On the shaft of a small reversible motor (1,720 rpm, 0.17 Nm), this part drives a T5 belt, 10 mm wide, and moves the air that cools the motor, in either direction of turning. Measured back from the shaft's end: the belt's middle is at 6 mm, a 3 mm cross pin, 22 mm long, at 18 mm, and a wall with a 48 mm air hole at 23.7 mm. The shaft is 8 mm thick. The driven pulley, 35 teeth and 55 mm across, lies 62.15 mm away and ends 12 mm back; its flange guards the belt's outer edge only. The ratio needs 11 teeth here. The floor is 44 mm below the shaft. 20,000 a year, in a mostly dry bay.

Belt drive and fan share one shaft, so they become one acetal moulding, with the parting at the fan's rim. The teeth are 12 mm long, drafted 0.6 degrees and true to size under the belt's middle. About 2.3 mm of plastic remains between tooth grooves and bore.

The belt's inner flange widens into a 76 mm fan disc. That disc overlaps the driven pulley, so beyond 12 mm radius it dishes back by 2 mm and passes the other pulley's teeth by about 1.7 mm. Ten straight radial blades work equally well in both directions.

The pin crosses a 15 mm hub behind the disc. At 0.17 Nm it presses on the acetal with about 1.4 MPa, and it needs no thread that reversing could loosen.

The model, in FreeCAD:

```python
"""Motor pulley. Its flange is also the motor's fan, dished to clear the driven pulley (the idler).

The shaft's end is at z = 12, and the motor lies toward -z.
"""

import math
import FreeCAD as App
import Part
from FreeCAD import Vector

BOSS_DRAFT = 0.6
AXIS = 81
PITCH = 5
SMALL = 11
LARGE = 35
CENTRES = 62.15
LAND = 0.42
FACE = 12
WEB = 2
IDLER_Z = 43
MOTOR_Z = 52
PULLEY_BORE = 8
PIN_D = 3
PIN_BACK = 6
PINION_HUB = 10
FAN_R, BELT_FLANGE, BLADES, BLADE = 38, 12, 10, (14, 1.4)  # straight blades blow either way round
IDLER_Y = -math.sqrt(CENTRES**2 - (AXIS - IDLER_Z) ** 2)
MOTOR_Y = IDLER_Y + math.sqrt(CENTRES**2 - (MOTOR_Z - IDLER_Z) ** 2)
LEAN = math.asin((LARGE - SMALL) * PITCH / (2 * math.pi * CENTRES))  # of a belt's straight runs
RUN = CENTRES * math.cos(LEAN)
BELT_WAY = math.degrees(math.atan2(MOTOR_Z - IDLER_Z, MOTOR_Y - IDLER_Y))
SMALL_TURN = 90 - math.degrees(LEAN) - 360 / SMALL * (0.5 - RUN / PITCH)

ORIGIN = Vector(0, 0, 0)
Z = Vector(0, 0, 1)


def tan(degrees):
    return math.tan(math.radians(degrees))


def pitch_radius(teeth):
    return teeth * PITCH / (2 * math.pi)


def flared(corners, radius, high, draft):
    """A prism that widens upward, its outline `radius` outside a convex, anticlockwise polygon at the bottom."""
    up = Z * high
    pieces = [Part.Face(Part.makePolygon(corners + corners[:1])).extrude(up)]
    following = corners[1:] + corners[:1]
    after = corners[2:] + corners[:2]
    for a, b, c in zip(corners, following, after):
        side = b - a
        out = Vector(side.y, -side.x, 0).normalize()
        section = [b, b + up, b + up + out * (radius + high * tan(draft))]
        if radius > 0:
            section.append(b + out * radius)
        face = Part.Face(Part.makePolygon(section + section[:1]))
        pieces.append(face.extrude(a - b))
        # conical corner between this side and the next
        pieces.append(face.revolve(b, Z, math.degrees(side.getAngle(c - b))))
    return pieces[0].multiFuse(pieces[1:]).removeSplitter()


def toothed(teeth, high, turn=0):
    """A T5 pulley's teeth, drafted away from z = 0 and true to size under the belt's middle; a groove lies on +x."""
    land_radius = pitch_radius(teeth) - LAND
    taper = high / 2 * tan(BOSS_DRAFT)
    profile = [(0.3, 1.6), (-1.95, 0.85), (-1.95, -0.85), (0.3, -1.6)]
    groove = flared([Vector(land_radius + x, y, 0) for x, y in profile], 0, high, BOSS_DRAFT)
    grooves = [groove.rotated(ORIGIN, Z, 360 / teeth * i) for i in range(teeth)]
    blank = Part.makeCone(land_radius + taper, land_radius - taper, high)
    return blank.cut(grooves).rotated(ORIGIN, Z, turn)


# dished flange and drafted hub
outline = [
    (0, 0),
    (BELT_FLANGE, 0),
    (FAN_R, -WEB),
    (FAN_R, -2 * WEB),
    (BELT_FLANGE, -WEB),
    (15 / 2 + (PINION_HUB - WEB) * tan(1), -WEB),
    (15 / 2, -PINION_HUB),
    (0, -PINION_HUB),
    (0, 0),
]
pulley = Part.Face(Part.makePolygon([Vector(x, 0, z) for x, z in outline])).revolve(ORIGIN, Z, 360)
pulley = pulley.fuse(toothed(SMALL, FACE, BELT_WAY + SMALL_TURN))

# fan blades, sized at their ends and drafted toward the flange
blade_round = 0.3
x = BLADE[0] / 2 - blade_round
y = BLADE[1] / 2 - blade_round
blade = flared(
    [Vector(-x, -y, 0), Vector(x, -y, 0), Vector(x, y, 0), Vector(-x, y, 0)],
    blade_round,
    PINION_HUB - WEB,
    1,
)
blade.translate(Vector(FAN_R - 1 - BLADE[0] / 2, 0, -PINION_HUB))
pulley = pulley.multiFuse([blade.rotated(ORIGIN, Z, 360 / BLADES * i) for i in range(BLADES)])

# shaft bore and cross pin
pulley = pulley.cut(Part.makeCylinder(PULLEY_BORE / 2, 4 * FACE, Vector(0, 0, -2 * FACE)))
pulley = pulley.cut(
    Part.makeCylinder(PIN_D / 2, 30, Vector(0, -15, -PIN_BACK), Vector(0, 1, 0))
)

result = pulley.removeSplitter()
Part.show(result)
```
